- Middle shaft of a two-stage gear reduction: takes torque from a keyed wheel and drives the output wheel at 2.5:1.
- Positions from the gear case's mounting face, z = 0.
- Bearings 8 × 19 × 6 at z 7 to 13 and z 54 to 60.
- Output wheel: 40 spur teeth, module 1, profile shift -0.4, z 28 to 40, axis 28 mm away.
- Keyed wheel: bore 12, z 41 to 53, key 4 × 4 × 10 centred at z = 47.5 and set 2.5 deep; pressed on from the rear.
- Torque 2.7 N m running and 3.6 N m at the motor's limit, at 315 r/min, reversing. Tooth force up to 455 N, thrust 78 N either way, 300 N at the front bearing.
- Runs in grease for life.
- 30,000 a year.

A ratio of 2.5 against 40 teeth means a 16-tooth pinion. Its root is 14.3 mm across. A separate pinion on a 12 mm seat would have 1.15 mm of wall before any keyway, so I cut the teeth in the shaft itself.

The shaft is turned from 16MnCr5, hobbed and case-hardened: hard flanks over a tough core. A profile shift of +0.4 balances the wheel's -0.4 and keeps the centres at 28 mm.

The pinion runs from z = 27 to 41, 1 mm past the wheel at each side, and its rear face is the stop for the keyed wheel. That wheel's seat is 12.03 mm up to z = 48.5, then 11.97 mm, so it is on its key before it grips.

In front of the pinion an 11 mm neck gives the bearing its shoulder. Bending there is 300 × 17 / 131 = 39 MPa.

The part in CadQuery (millimetres):

```python
"""Countershaft."""

from math import acos, cos, degrees, pi, radians, sin, tan
import cadquery as cq

EDGE = 0.5
TIGHT, PLAY = 0.03, 0.03  # on the diameter of press fits, and of pilots
B698_BORE, B698_WIDTH = 8, 6
K5 = 0.005


def polar(r, angle):
    return r * cos(radians(angle)), r * sin(radians(angle))


class Gear:
    def __init__(self, module, teeth, shift, width):
        self.module, self.teeth, self.shift, self.width = module, teeth, shift, width
        self.pitch = module * teeth / 2
        self.tip = self.pitch + module * (1 + shift)
        self.root = self.tip - 2.25 * module


PRESSURE_ANGLE, BACKLASH = 20, 0.06  # off each gear's teeth: a pair's centres may close by 0.15
PINION_2 = Gear(1, 16, 0.4, 14)
WHEEL_1_Z = 45
HUB_L = 4
FRONT_SEAT_Z = 13
REAR_SEAT_Z = 54


class Key:
    def __init__(self, shaft, width, length, in_shaft, z):
        self.shaft, self.width, self.length, self.in_shaft, self.z = shaft, width, length, in_shaft, z


KEY_TIGHT = 0.02
KEY_1 = Key(12, 4, 10, 2.5, 47.5)
KEY_LEAD = 2  # a wheel slides on a pilot until it is so far onto the key's flanks, and only then grips
SEAT_1 = [
    (KEY_1.shaft + TIGHT, KEY_1.z + (KEY_1.length - KEY_1.width) / 2 - KEY_LEAD),
    (KEY_1.shaft - PLAY, REAR_SEAT_Z),
]
PINION_2_Z = WHEEL_1_Z - HUB_L - PINION_2.width
TAIL = (B698_BORE + K5, REAR_SEAT_Z + B698_WIDTH)
COUNTER_START = FRONT_SEAT_Z - B698_WIDTH
COUNTER_STEPS = [(B698_BORE + K5, FRONT_SEAT_Z), (11, PINION_2_Z), (2 * PINION_2.tip, WHEEL_1_Z - HUB_L), *SEAT_1, TAIL]


def stepped(start, steps):
    """A stepped shaft."""
    points = [(0, start)]
    for d, end in steps:
        points += [(d / 2, start), (d / 2, end)]
        start = end
    points.append((0, start))
    return cq.Workplane("XZ").polyline(points).close().revolve(360, (0, 0), (0, 1))


def rim(part, z):
    """The longest edge that lies at one height."""
    edges = part.edges("%CIRCLE").filter(lambda e: abs(e.Center().z - z) < 0.01)
    return max(edges.vals(), key=lambda e: e.Length())


def tooth_gap(gear, z=0):
    """The involute gap, on +x, of a gear whose face starts at z."""
    pressure = radians(PRESSURE_ANGLE)
    slope = tan(pressure)
    base = gear.pitch * cos(pressure)
    half = (pi / 2 - 2 * gear.shift * slope) / gear.teeth + BACKLASH / 2 / gear.pitch - slope + pressure
    radii = [gear.root + 0.4 * gear.module * k for k in range(7)]
    rolls = [acos(min(1, base / r)) for r in radii]
    flank = [(r, degrees(half + tan(roll) - roll)) for r, roll in zip(radii, rolls)]
    left, right = [[polar(r, side * a) for r, a in flank] for side in (-1, 1)]
    return (
        cq.Workplane("XY", origin=(0, 0, z))
        .moveTo(*left[0])
        .spline(left[1:], includeCurrent=True)
        .threePointArc((radii[-1], 0), right[-1])
        .spline(right[-2::-1], includeCurrent=True)
        .threePointArc((radii[0], 0), left[0])
        .close()
        .extrude(gear.width)
    )


def make_key(key, tight=0):
    """A round-ended key on its shaft's +x side; narrower by tight, its way."""
    return (
        cq.Workplane("YZ", origin=(key.shaft / 2 - key.in_shaft, 0, key.z))
        .slot2D(key.length, key.width - tight, 90)
        .extrude(key.width)
    )


def blank(start, steps):
    """A turned blank with a lead-in at both ends and at each step of more than 1 mm on the diameter."""
    shaft = stepped(start, steps)
    ends = [end for (d, end), (after, _) in zip(steps, steps[1:] + [(0, 0)]) if abs(d - after) > 2 * EDGE]
    return shaft.newObject([rim(shaft, z) for z in [start] + ends]).chamfer(EDGE)


shaft = blank(COUNTER_START, COUNTER_STEPS)
gap = tooth_gap(PINION_2, PINION_2_Z)
for k in range(PINION_2.teeth):
    shaft = shaft.cut(gap.rotate((0, 0, 0), (0, 0, 1), (k + 0.5) * 360 / PINION_2.teeth))

result = shaft.cut(make_key(KEY_1, KEY_TIGHT))
```
